- Rear half of the skin round a robot's waist, seen from behind.
- Datum: the robot's middle, y backward, z above ground.
- Front half: meets it at y 8, about 109, 100, 106 and 112 mm to each side at z 1038, 1060, 1097 and 1160. It has pillars at x ±84, z 1070 for screws from behind.
- Torso plate: rear face at y 47, M3 threads at x ±55, z 1085.
- A relay on that plate reaches y 70, between x ±46, z 1066 to 1110.
- The pelvis skin ends at z 1036; the waist turns ±90° above it.
- The chest skin hangs outside from z 1101 up, its inside at y 94 or more.
- The battery slides out backward: keep x ±93 free above z 1127, behind y 42.
- Only knocks and leaning hands load it. 50 a year.

This is a light, curved cover in small numbers, so I sinter it in PA12 and paint it. A mould would not pay at fifty a year.

The wall is 2.3 mm. Its sections are rounded rectangles that follow the front half's edge, and the back lies between y 86 and 93. That clears the relay inside and stays under the chest skin. The lower edge at z 1038 leaves 2 mm over the pelvis when the waist turns.

Two pillars, 9.5 mm thick, run from the wall to the torso plate. Their screws sink deep inside, with 3 mm of nylon under the heads, so a leaning hand presses on the frame and not on the skin. Two more deep holes take the screws that pull the front half on, which keeps the front free of them.

The top is cut away above z 1127 for the battery. The sides run on up to z 1160, behind the chest skin.

The part in build123d (millimetres):

```python
"""Waist back."""

import functools
import math
from bisect import bisect
from dataclasses import dataclass
from itertools import accumulate
from build123d import *

X, Y, Z = Vector(1, 0, 0), Vector(0, 1, 0), Vector(0, 0, 1)
NECK_Z = 1525
METRIC = {2: (0.4, 2.4, 3.8, 1.3, 4.3), 2.5: (0.45, 2.9, 4.5, 1.6, 5.2), 3: (0.5, 3.4, 5.5, 2, 6.5), 4: (0.7, 4.5, 7, 2.8, 7.6),
          5: (0.8, 5.5, 8.5, 3.5, 9.2), 6: (1, 6.6, 10, 4, 11), 8: (1.25, 9, 13, 5, 14), 10: (1.5, 11, 16, 6, 17)}
LENGTHS = (4, 5, 6, 8, 10, 12, 14, 16, 18, 20, 22, 25, 30, 35, 40, 45, 50, 55)
TAPPING_L = 13
TAPPING_PILOT = 2.3
FRAME_HALF, FRAME_T = 42, 5
SHELF_Z = 1120
SHELF_T = 8
BATTERY_Z = SHELF_Z + SHELF_T
WALL = 2.3
POST_D = 9.5
SHELL_GAP = 0.5
DOOR_EDGE = [(93, 1100), (93, 1188, 10), (78, 1203, 10), (78, 1233, 10), (93, 1248, 10), (93, 1299, 8)]
LIGHTS = {"Collar light": (1444, 15, 21, -100), "Chest light": (1290, 21, 16, -123), "Waist light": (1142, 28, 32, -94)}
LIGHT_H = 6
WAIST_ROWS, WAIST_SEAM_Y = [(1038, 109, 90), (1060, 100, 86), (1097, 106, 89), (1160, 112, 93)], 8
ADD, CUT, KEEP = Mode.ADD, Mode.SUBTRACT, Mode.INTERSECT
FAR = 400  # past any piece


def across(axis, at):
    """The sketch plane square to an axis: (y, z) on x, (x, z) on y, (x, y) on z."""
    return {"x": Plane.YZ.offset(at), "y": Plane.XZ.offset(-at), "z": Plane.XY.offset(at)}[axis]


def both(half):
    """Corners of a symmetric outline from those of one side."""
    return [*half, *[(-c[0], *c[1:]) for c in reversed(half) if c[0]]]


def pair(*points):
    return [Vector(s * x, y, z) for x, y, z in points for s in (1, -1)]


def image(v):
    return Vector(-v.X, v.Y, v.Z)


def spot(at, point):
    return (at * Pos(Vector(point))).position


def heading(at, way):
    return spot(at, way) - at.position


def chain(bends):
    """A closed wire through bends (start, middle, end), joined by straight lines."""
    edges = []
    for (a, mid, b), following in zip(bends, bends[1:] + bends[:1]):
        if (b - a).length > 1e-6:
            edges.append(Edge.make_three_point_arc(a, mid, b))
        if (following[0] - b).length > 1e-6:
            edges.append(Edge.make_line(b, following[0]))
    return Wire(edges)


def outline(corners):
    """A closed outline through corners (u, v) or (u, v, radius)."""
    bends, points = [], [Vector(*c[:2]) for c in corners]
    for k, (c, p) in enumerate(zip(corners, points)):
        a, b = (points[k - 1] - p).normalized(), (points[(k + 1) % len(points)] - p).normalized()
        if len(c) < 3:
            bends.append((p, p, p))
            continue
        half = math.radians(a.get_angle(b)) / 2
        bends.append((p + a * (c[2] / math.tan(half)), p + (a + b).normalized() * (c[2] / math.sin(half) - c[2]), p + b * (c[2] / math.tan(half))))
    return chain(bends)


def oblong(u0, u1, v0, v1, radius=0):
    return outline([(u, v, radius) if radius else (u, v) for u, v in ((u0, v0), (u1, v0), (u1, v1), (u0, v1))])


def slab(axis, low, high, wire, mode=ADD):
    """Extrudes an outline along an axis."""
    extrude(across(axis, low) * Face(wire), high - low, dir={"x": X, "y": Y, "z": Z}[axis], mode=mode)


def bosses(points, way, d, length, mode=ADD):
    with Locations(*[Plane(Vector(p), z_dir=way).location for p in points]):
        Cylinder(d / 2, length, align=(Align.CENTER, Align.CENTER, Align.MIN), mode=mode)


def holes(points, way, d, depth):
    bosses(points, way, d, depth, CUT)


def blind_threads(points, way, m, depth):
    holes(points, way, m, depth)
    holes(points, way, m - METRIC[m][0], depth + 2 * METRIC[m][0])


@dataclass
class Screws:
    """A set of like screws: where their heads bear, the way they point, what they pass, and how far they may bite."""
    m: float
    seats: list
    way: Vector
    grip: float
    bite: float
    sink: float = 0
    kind: str = "ISO4762"

    length = property(lambda s: TAPPING_L if s.kind == "TAPPING" else max(n for n in LENGTHS if n <= s.grip + s.bite + 1e-6))
    mouths = property(lambda s: [Vector(p) + s.way * s.grip for p in s.seats])
    name = property(lambda s: {"ISO4762": f"Screw M{s.m}x{s.length}", "DIN7984": f"Low screw M{s.m}x{s.length}", "TAPPING": "Shell screw"}[s.kind])

    def at(self, place):
        return Screws(self.m, [spot(place, p) for p in self.seats], heading(place, self.way), self.grip, self.bite, self.sink, self.kind)

    def mirrored(self):
        return Screws(self.m, [image(p) for p in self.seats], image(self.way), self.grip, self.bite, self.sink, self.kind)

    def clear(self):
        """Clearance holes and counterbores."""
        holes(self.seats, self.way, METRIC[self.m][1], self.grip)
        if self.sink:
            holes(self.seats, -self.way, METRIC[self.m][4], self.sink)

    def tap(self, through=0):
        if self.kind == "TAPPING":
            holes(self.mouths, self.way, TAPPING_PILOT, self.length - self.grip + 1)
        elif through:
            holes(self.mouths, self.way, self.m, through)
        else:
            blind_threads(self.mouths, self.way, self.m, self.length - self.grip + 2 * METRIC[self.m][0])

    def posts(self, behind=FAR, ahead=0):
        """Pillars in a shell, which run from the joint face to its wall."""
        return [Solid.make_cylinder(POST_D / 2, behind + ahead, Plane(p - self.way * behind, z_dir=self.way)) for p in self.mouths]


PLATE_FACE = FRAME_HALF + FRAME_T


def shell_screws(mouths, way, kind="ISO4762", grip=3):
    """M3 or thread-forming screws, sunk in pillars of a shell."""
    return Screws(3, [Vector(p) - way * grip for p in mouths], way, grip, 5, FAR / 2, kind)


WAIST_SCREWS = shell_screws(pair((55, PLATE_FACE, 1085)), -Y)


def flowing(rows, per_mm=4):
    """Close rows on curves that pass through the given ones and never overshoot them."""
    steps = [math.hypot(b[0] - a[0], max(abs(v - u) for u, v in zip(a[1:], b[1:]))) for a, b in zip(rows, rows[1:])]
    rates = [[(v - u) / h for u, v in zip(a, b)] for a, b, h in zip(rows, rows[1:], steps)]
    slopes = [rates[0], *([2 * p * q / (p + q) if p * q > 0 else 0 for p, q in zip(a, b)] for a, b in zip(rates, rates[1:])), rates[-1]]
    return [[(1 + 2 * t) * (1 - t) ** 2 * a + t * (1 - t) ** 2 * h * p + t * t * (3 - 2 * t) * b + t * t * (t - 1) * h * q for a, b, p, q in zip(rows[k], rows[k + 1], slopes[k], slopes[k + 1])]
            for k, h in enumerate(steps) for t in (i / round(h * per_mm) for i in range(round(h * per_mm)))] + [list(rows[-1])]


def skin(rows, section, inward, wall=0, shut=(False, False), count=16):
    """A smooth solid through rows. With wall: the room inside it, which runs past an open end; inward says how far each size moves for 1 of wall."""
    fine = flowing(rows)
    if wall:
        along = [r[0] for r in fine]
        near = lambda z: [(r, math.sqrt(max(wall ** 2 - (r[0] - z) ** 2, 0))) for r in fine[bisect(along, z - wall):bisect(along, z + wall)]]
        fine = [[r[0], *((max if k > 0 else min)(q[i] + k * reach for q, reach in near(r[0])) if k else r[i] for i, k in enumerate(inward, 1))]
                for r in fine if along[0] + wall * shut[0] <= r[0] <= along[-1] - wall * shut[1]]
        fine[0][0] -= not shut[0]
        fine[-1][0] += not shut[1]
    run = [0, *accumulate(math.hypot(b[0] - a[0], max(abs(v - u) for u, v in zip(a[1:], b[1:]))) for a, b in zip(fine, fine[1:]))]
    return Solid.make_loft([section(*fine[bisect(run, run[-1] * k / (count - 1) + 1e-6) - 1]) for k in range(count)])


def oval(u0, u1, v0, v1, full):
    """full: 0.55 is an ellipse, 0.8 nearly square."""
    u, v = (u0 + u1) / 2, (v0 + v1) / 2
    ends, corners = [Vector(u, v0), Vector(u1, v), Vector(u, v1), Vector(u0, v)], [Vector(u1, v0), Vector(u1, v1), Vector(u0, v1), Vector(u0, v0)]
    return Wire([Edge.make_bezier(a, a + (c - a) * full, b + (c - b) * full, b) for a, b, c in zip(ends, ends[1:] + ends[:1], corners)])


def hollow(body, posts=(), wall=WALL):
    """The wall of a skin, with pillars left standing in its room."""
    add(body())
    add(body(wall).cut(*posts) if posts else body(wall), mode=CUT)


def keep(axis, low, high):
    slab(axis, low, high, oblong(-5 * FAR, 5 * FAR, -5 * FAR, 5 * FAR), KEEP)


def back_half(whole, seam, *screw_sets):
    with BuildPart() as half:
        add(whole)
        keep("y", seam, FAR)
        for screws in screw_sets:
            screws.clear()
    return half.part


WAIST_CLOSING = shell_screws(pair((84, WAIST_SEAM_Y, 1070)), -Y, "TAPPING")


def light_outline(name, play=0):
    """A guide is bonded on its window's sill."""
    z, below, above, _ = LIGHTS[name]
    return outline(both([(below + play, z - LIGHT_H / 2), (above + play, z + LIGHT_H / 2 + play)]))


@functools.cache
def waist_skin(wall=0):
    return skin(WAIST_ROWS, lambda z, w, d: Pos(0, 0, z) * oval(-w, w, -d, d, 0.72), (-1, -1), wall, count=10)


@functools.cache
def waist_shell():
    with BuildPart() as shell:
        hollow(waist_skin, WAIST_SCREWS.posts() + WAIST_CLOSING.posts(ahead=FAR))
        slab("y", -FAR, -80, light_outline("Waist light", SHELL_GAP), CUT)
        slab("y", FRAME_HALF, FAR, oblong(-DOOR_EDGE[0][0], DOOR_EDGE[0][0], BATTERY_Z - 1, NECK_Z, 6), CUT)  # the battery's way
    return shell.part


result = back_half(waist_shell(), WAIST_SEAM_Y, WAIST_SCREWS, WAIST_CLOSING)
```
